Top half of the housing of a table-top air unit with lithium cells inside. Datum: centre of the parting plane, z up, mm.

- Lower half: 160 x 130, corner radius 18. A lip 1 thick and 2 high stands 1.2 in from its outside. Screw towers end at z 22, at (±67, ±52), for 2.9 mm tapping screws.
- Circuit board: top face at z 24.5, screwed at (±50, -52), (±50, 28) and (0, -15), with 8 free above it.
- On top: display 52 x 21 at (0, 2); five 10 mm keys, 18 apart, centred on (0, -31); snap-in switch, 19.2 x 13, at (0, 44); a flush window, 140 x 110 x 1.
- Front, y -65: plug grips 13 x 7 at x -24, z 26.1, and 7.5 round at x 24, z 27.
- Side, x 80: hexagonal neck, 11.1 across flats, at y 22, z 0.
- Height up to 45. Falls of 0.8 m. 20,000 a year.

Lithium cells inside call for a flame-retardant grade, and falls for a tough one: ABS V0, injection-moulded. The wall is 2.2 mm with 1.5° of draft, and the top edge is rounded to 7 mm, where a fall would hit a corner.

The board sets the height. With its face at z 24.5, a ceiling at 32.8 leaves 8.3 mm above it. Add 2.2 mm of panel and a 1 mm recess for the window, and the shell is 36 mm high.

Nine bosses hang from the ceiling, 6 mm across at their ends: four meet the towers at z 22 and five carry the board. Their 2.3 mm pilot holes run 0.4 mm into the panel, which thins the plastic at each boss's root.

A rebate inside the rim takes the lip with 0.1 mm of play. The two plug openings widen outward by 3° and are formed by one slide. The notch for the neck is a half hexagon, 11.4 mm across flats, so it keeps the neck from turning.

CAD program (CadQuery, mm):

```python
"""Upper shell."""

import math
import cadquery as cq

DRAFT = 1  # degrees
UNIT_L, UNIT_W, UNIT_R, UNIT_WALL, UNIT_DRAFT = 160, 130, 18, 2.2, 1.5
UPPER_H = 36
UPPER_EDGE = 7
LIP_H = 2
LIP_T = 1
WINDOW_INSET, WINDOW_T = 10, 1
CEILING = UPPER_H - WINDOW_T - UNIT_WALL
SHELL_SCREWS = [(x, y) for x in (-67, 67) for y in (-52, 52)]
SHELL_JOINT = 22
BOSS_D = 6.4
PILOT_D = 2.3
PUMP_Y = 22
SOCKET_D = 11
BOARD_TOP = 24.5
BOARD_SCREWS = [(-50, -52), (50, -52), (-50, 28), (50, 28), (0, -15)]
DISPLAY_AT, DISPLAY_OPENING = (0, 2), (52, 21)
KEYS_X = [18 * k for k in range(-2, 3)]
KEYS_Y = -31
KEY_D = 10
USB_X, USB_Z, USB_OPENING, JACK_X, JACK_Z, JACK_OPENING = -24, 1.6, (13, 7), 24, 2.5, 7.5
ROCKER_AT = (0, 44)
ROCKER_OPENING = (19.2, 13)


def turned(points):
    """A solid of revolution about the z axis from (radius, z) points."""
    return cq.Workplane("XZ").polyline(points).close().revolve(360, (0, 0), (0, 1))


def pilot(d, mouth, bottom):
    """A tapping screw's hole on the z axis, with a lead-in."""
    lead = mouth + math.copysign(0.4, bottom - mouth)
    end = d / 2 - abs(bottom - lead) * math.tan(math.radians(0.3))
    return turned([(0, mouth), (d / 2 + 0.4, mouth), (d / 2, lead), (end, bottom), (0, bottom)])


def rounded_rect(length, width, radius):
    return cq.Sketch().rect(length, width).vertices().fillet(radius)


def unit_outline(inset):
    return rounded_rect(UNIT_L - 2 * inset, UNIT_W - 2 * inset, UNIT_R - inset)


def unit_block(inset, height, edge=0):
    """A shell's outside, or the room in it, from the parting to a height above."""
    top = unit_outline(inset + height * math.tan(math.radians(UNIT_DRAFT)))
    block = (
        cq.Workplane("XY")
        .placeSketch(unit_outline(inset), top.moved(cq.Location((0, 0, height))))
        .loft(ruled=True)
    )
    if edge:
        block = block.faces(">Z").edges().fillet(edge)
    return block


def boss(d, root, top):
    """A round boss that is d across at its top and wider at its root."""
    root_r = d / 2 + abs(root - top) * math.tan(math.radians(0.6))
    return turned([(0, top), (d / 2, top), (root_r, root), (0, root)])


def wall_notch():
    """The hexagon by which the shells keep the air socket from turning."""
    across = SOCKET_D + 0.4
    return (
        cq.Workplane("YZ", origin=(UNIT_L / 2 - 2 * UNIT_WALL, PUMP_Y, 0))
        .polygon(6, across / math.cos(math.radians(30)))
        .extrude(4 * UNIT_WALL)
    )


def panel_openings():
    """The openings for display, keys and power switch in the upper shell."""
    depth = UPPER_H - CEILING
    less = depth * math.tan(math.radians(3))
    length, width = DISPLAY_OPENING
    openings = (
        cq.Workplane("XY", origin=(*DISPLAY_AT, CEILING))
        .placeSketch(
            rounded_rect(length - 2 * less, width - 2 * less, 1 - less),
            rounded_rect(length, width, 1).moved(cq.Location((0, 0, depth))),
        )
        .loft(ruled=True)
    )
    key = (
        cq.Workplane("XY", origin=(0, KEYS_Y, CEILING))
        .circle(KEY_D / 2 + 0.5 - less)
        .workplane(offset=depth)
        .circle(KEY_D / 2 + 0.5)
        .loft(ruled=True)
    )
    for x in KEYS_X:
        openings = openings.union(key.translate((x, 0, 0)))
    more = depth * math.tan(math.radians(DRAFT))
    rocker = (
        cq.Workplane("XY", origin=(*ROCKER_AT, CEILING))
        .rect(*ROCKER_OPENING)
        .workplane(offset=depth)
        .rect(ROCKER_OPENING[0] + 2 * more, ROCKER_OPENING[1] + 2 * more)
        .loft(ruled=True)
    )
    return openings.union(rocker)


def plug_openings():
    """Openings in the front wall for the grips of a USB-C plug and of a 3.5 mm jack plug."""
    inner, depth = UNIT_W / 2 - UNIT_WALL - 1.2, UNIT_WALL + 1.2
    more = depth * math.tan(math.radians(3))
    length, width = USB_OPENING
    usb = (
        cq.Workplane("XZ", origin=(USB_X, -inner, BOARD_TOP + USB_Z))
        .placeSketch(
            rounded_rect(length, width, 2.5),
            rounded_rect(length + 2 * more, width + 2 * more, 2.5 + more).moved(cq.Location((0, 0, depth))),
        )
        .loft(ruled=True)
    )
    jack = (
        cq.Workplane("XZ", origin=(JACK_X, -inner, BOARD_TOP + JACK_Z))
        .circle(JACK_OPENING / 2)
        .workplane(offset=depth)
        .circle(JACK_OPENING / 2 + more)
        .loft(ruled=True)
    )
    return usb.union(jack)


UPPER_BOSSES = [(x, y, SHELL_JOINT) for x, y in SHELL_SCREWS] + [(x, y, BOARD_TOP) for x, y in BOARD_SCREWS]


def make_upper_shell():
    shell = unit_block(0, UPPER_H, UPPER_EDGE)
    # the room in the upper shell, and the rebate for the lower shell's lip
    shell = shell.cut(unit_block(UNIT_WALL, CEILING, UPPER_EDGE - UNIT_WALL - WINDOW_T))
    shell = shell.cut(unit_block(UNIT_WALL - LIP_T - 0.1, LIP_H + 0.2))
    window = (
        cq.Workplane("XY", origin=(0, 0, UPPER_H - WINDOW_T))
        .placeSketch(unit_outline(WINDOW_INSET - 0.2))
        .extrude(WINDOW_T)
    )
    shell = shell.cut(window)
    for x, y, z in UPPER_BOSSES:
        shell = shell.union(boss(BOSS_D - 0.4, CEILING + 1, z).translate((x, y, 0)))
    for x, y, z in UPPER_BOSSES:
        shell = shell.cut(pilot(PILOT_D, z, CEILING + 0.4).translate((x, y, 0)))
    return shell.cut(wall_notch()).cut(panel_openings()).cut(plug_openings())


result = make_upper_shell()
```
